A mapping camera hangs below a drone and is set by hand to a tilt that must then hold. Design the fixed piece between the payload plate and the camera's lug. Put the datum on the tilt axis, which runs along x; z up, mm.

The plate's underside is at z 32. Its two countersunk M3 screws come down at y ±5 and reach 5 into this piece. The lug is 7.9 thick in x and 20 long in y, with a 3.2 hole on the axis and its top corners at y ±10, z 8.1. The camera's top, wider and longer than this piece, lies 12 below the axis and tilts with the lug. Tilt must end at 12° either way, against solid metal.

Payload is 0.8 kg at most, so 8 N hangs here, with vibration from the rotors. Every gram counts against the take-off limit. 200 a year; crews carry hex keys.

One screw should both carry the lug and clamp it, so the piece is a fork milled from 6061: 14 wide, 20 long, 42 high. The slot is 8 wide, 0.1 more than the lug, between 3 mm cheeks. An M3 screw passes one cheek through a 3.2 hole and threads into the other, drawing them together.

Closing 0.05 mm on each side bends a cheek over 10 mm: 3 × 69,000 × 45 × 0.05 / 10³ = 0.47 kN. An M3 screw at 0.8 N m pulls about 1.3 kN, so most of it grips the lug.

The slot's root lies at z 10. At 12° a top corner of the lug rises to 8.1 cos 12° + 10 sin 12° = 10.0 and meets it, so the stops need no extra part.

Above the slot, a 3 mm pocket in each side saves mass and leaves an 8 mm web. The two M3 threads, 6 deep, run from the head down into that web. The lower corners are rounded at 4 mm. At 12° they reach 6 sin 12° + 6 cos 12° + 4 = 11.1 mm toward the camera's top, which lies 12 mm from the axis, and clear it by 0.9 mm.

CAD program (CadQuery, mm):

```python
"""Hanger. About the tilt axis. The cross screw draws the fork shut on the camera's lug."""

import cadquery as cq

BELLY = -21
DAMPER_L = 20
FRAME_T = 2
FLANGE_T = 3
HANGER_W, HANGER_L, HANGER_GAP, HANGER_POCKET, HANGER_SCREW_Y = 14, 20, 8, 3, 5
HANGER_TOP = BELLY - DAMPER_L - FRAME_T - FLANGE_T
TILT_Z = -78
FORK_ROOT = 10
TILT_HOLE = 3.2
PITCH = {2: 0.4, 2.5: 0.45, 3: 0.5}


def both(x, *rest):
    return [(x, *rest), (-x, *rest)]


def tapped(body, points, d, depth):
    """Blind threads at the points, drilled three pitches deeper."""
    return (
        body.pushPoints(points)
        .hole(d, depth)
        .pushPoints(points)
        .hole(d - PITCH[d], depth + 3 * PITCH[d])
    )


top, half = HANGER_TOP - TILT_Z, HANGER_L / 2
hanger = (
    cq.Workplane("XY", origin=(0, 0, -half))
    .box(HANGER_W, HANGER_L, top + half, centered=(True, True, False))
    .edges("|X and <Z")
    .fillet(4)
)

slot = cq.Workplane("XY", origin=(0, 0, FORK_ROOT - 30)).box(
    HANGER_GAP, 2 * HANGER_L, 30, centered=(True, True, False)
)
hanger = hanger.cut(slot)

pocket_bottom = FORK_ROOT + 2.5
pocket = (
    cq.Workplane("XY", origin=(0, 0, pocket_bottom))
    .box(2 * HANGER_POCKET, 2 * (half - 3), top - 3 - pocket_bottom, centered=(True, True, False))
    .edges("|X")
    .fillet(3.3)
)
for (x,) in both(HANGER_W / 2):
    hanger = hanger.cut(pocket.translate((x, 0, 0)))

hanger = (
    hanger.copyWorkplane(cq.Workplane("YZ", origin=(HANGER_W / 2, 0, 0)))
    .pushPoints([(0, 0)])
    .hole(TILT_HOLE, HANGER_W / 2)
    .pushPoints([(0, 0)])
    .hole(3, HANGER_W)
)

hanger = tapped(
    hanger.copyWorkplane(cq.Workplane("XY", origin=(0, 0, top))),
    [(0, y) for (y,) in both(HANGER_SCREW_Y)],
    3,
    6,
)

result = hanger
```
